- Job: right-hand upright of a toy kitchen, between base and worktop, 380 mm apart. It carries one end of an oven shelf and the oven door's hinges.
- Datum: lower front corner of its inner face. Sizes are given as back / up.
- Base: screw holes at 64 and 244 back.
- Shelf: 9 mm thick, all edges rounded to 1.5 mm, 19 to 264 back, centred 148 up; end pilot holes at 69 and 214 back.
- Fascia: 9 mm thick, flush with the front; dowels at 4.5 / 315 and 4.5 / 360, pilot hole at 4.5 / 337.
- Cleat under the worktop: pilot holes at 44 and 154 / 370.5.
- Hinge brackets: screws at 18 and 47 back, 9 and 286 up.
- Back panel: 3 mm thick, front face 300.75 back, edge tongue up to 335.
- Splashback: against the rear edge at 308 back, screw at 350 up.
- Load: up to 200 N from the shelf.
- Indoors, wiped clean; 10,000 a year.

The board has to carry the shelf and accept fixings on both faces and two edges. It is 9 mm MDF, 308 x 380 mm, CNC routed, edge-bored in a jig and painted.

The shelf sits in a housing 9.5 mm high and 4 mm deep, which leaves 5 mm of board. With its rounded edges the shelf bears on about 240 x 2.5 mm. Even the full 200 N makes only about 0.33 MPa there, so the two shelf screws only pull the joint together.

The back runs in a groove 3.5 mm wide and 4 mm deep. The groove stops 340 mm up because the splashback screw enters the middle of the rear edge at 350. A groove past that point would lay the screw bare. Its pilot hole is 27 mm deep for a long thread.

The five screws into shelf, fascia and cleat are countersunk from outside. Bracket pilot holes are 7 mm deep and do not break through. The two upright front edges are rounded to 1.5 mm for hands.

The model, in CadQuery:

```python
"""Right side.

The origin is the middle of the lower edge; x points to the outer face, y to the back, z up.
The brief's datum, the lower front corner of the inner face, is at (-4.5, -154, 0).
"""

import cadquery as cq

T, BACK_T = 9, 3
EASE = 1.5
NOTCH_R = 3  # corner radius of the notch above the back's tongue; the groove runs on to clear it
DEPTH = 308
HEIGHT = 380
OPENING = 295  # height of the door openings
SHELF_Z, SHELF_SET = 148, 19
BACK_SHOULDER, BACK_SET, PLAY = 335, 4, 0.5  # the back's tongues end below the splashback's screws
GROOVE_D = 4  # of the back's groove and of the shelf's housing
SHELF_D = 245
CLEAT = 19
CLEAT_Y = -55
BRACKET_L = 54
BRACKET_SCREW_Y, BRACKET_SCREW_Z = (-9, 20), 9  # front and rear screw, from the bracket's middle and from its foot
BASE_SCREW_Y = (-90, 90)
SPLASH_SCREW_Z = 350
CLEAT_ACROSS = 55
SHELF_SCREW_Y = (-85, 60)
FASCIA_DOWEL_Z, FASCIA_SCREW_Z = (20, 65), 42
DOWEL_D = 4
DOWEL_FACE = 6
PILOT3, CLEAR3, HEAD3 = 2, 3.4, 6  # 3 mm wood screws
SPLASH_PILOT = 27
LONG_PILOT = 17
SHORT_PILOT = 7
FRONT, REAR = -DEPTH / 2, DEPTH / 2
GROOVE_W = BACK_T + PLAY
HOUSING_W = T + PLAY
GROOVE_Y = REAR - BACK_SET - GROOVE_W / 2
GROOVE_Z = BACK_SHOULDER + NOTCH_R
BRACKET_Y = FRONT + BRACKET_L / 2
PAIR = (-1, 1)
BRACKET_SCREWS = [(BRACKET_Y + y, z) for z in (BRACKET_SCREW_Z, OPENING - BRACKET_SCREW_Z) for y in BRACKET_SCREW_Y]
FASCIA_DOWELS = [(FRONT + T / 2, OPENING + z) for z in FASCIA_DOWEL_Z]
RIGHT_SCREWS = [(y, SHELF_Z) for y in SHELF_SCREW_Y] + [(FRONT + T / 2, OPENING + FASCIA_SCREW_Z)]
RIGHT_SCREWS += [(CLEAT_Y + j * CLEAT_ACROSS, HEIGHT - CLEAT / 2) for j in PAIR]

inner = cq.Workplane("YZ", origin=(-T / 2, 0, 0))
outer = cq.Workplane("YZ", origin=(T / 2, 0, 0))

# A board that stands between base and worktop, screwed from below; one face takes a door's brackets.
board = (
    cq.Workplane("XY")
    .box(T, DEPTH, HEIGHT, centered=(True, True, False))
    .edges("|Z and <Y")
    .fillet(EASE)
)
board = (
    board.copyWorkplane(cq.Workplane("XY"))
    .pushPoints([(0, y) for y in BASE_SCREW_Y])
    .circle(PILOT3 / 2)
    .cutBlind(LONG_PILOT)
)
board = (
    board.copyWorkplane(cq.Workplane("XZ", origin=(0, REAR, 0)))
    .pushPoints([(0, SPLASH_SCREW_Z)])
    .circle(PILOT3 / 2)
    .cutBlind(SPLASH_PILOT)
)
board = board.copyWorkplane(inner).pushPoints(BRACKET_SCREWS).circle(PILOT3 / 2).cutBlind(SHORT_PILOT)

# The back's groove
board = (
    board.copyWorkplane(inner)
    .pushPoints([(GROOVE_Y, 0)])
    .slot2D(2 * GROOVE_Z + GROOVE_W, GROOVE_W, 90)
    .cutBlind(GROOVE_D)
)

# The shelf's housing
board = (
    board.copyWorkplane(inner)
    .pushPoints([(FRONT + SHELF_SET + SHELF_D / 2, SHELF_Z + PLAY / 2)])
    .slot2D(SHELF_D + HOUSING_W, HOUSING_W)
    .cutBlind(GROOVE_D)
)

board = board.copyWorkplane(inner).pushPoints(FASCIA_DOWELS).circle(DOWEL_D / 2).cutBlind(DOWEL_FACE)
board = board.copyWorkplane(outer).pushPoints(RIGHT_SCREWS).cskHole(CLEAR3, HEAD3, 90)

result = board
```
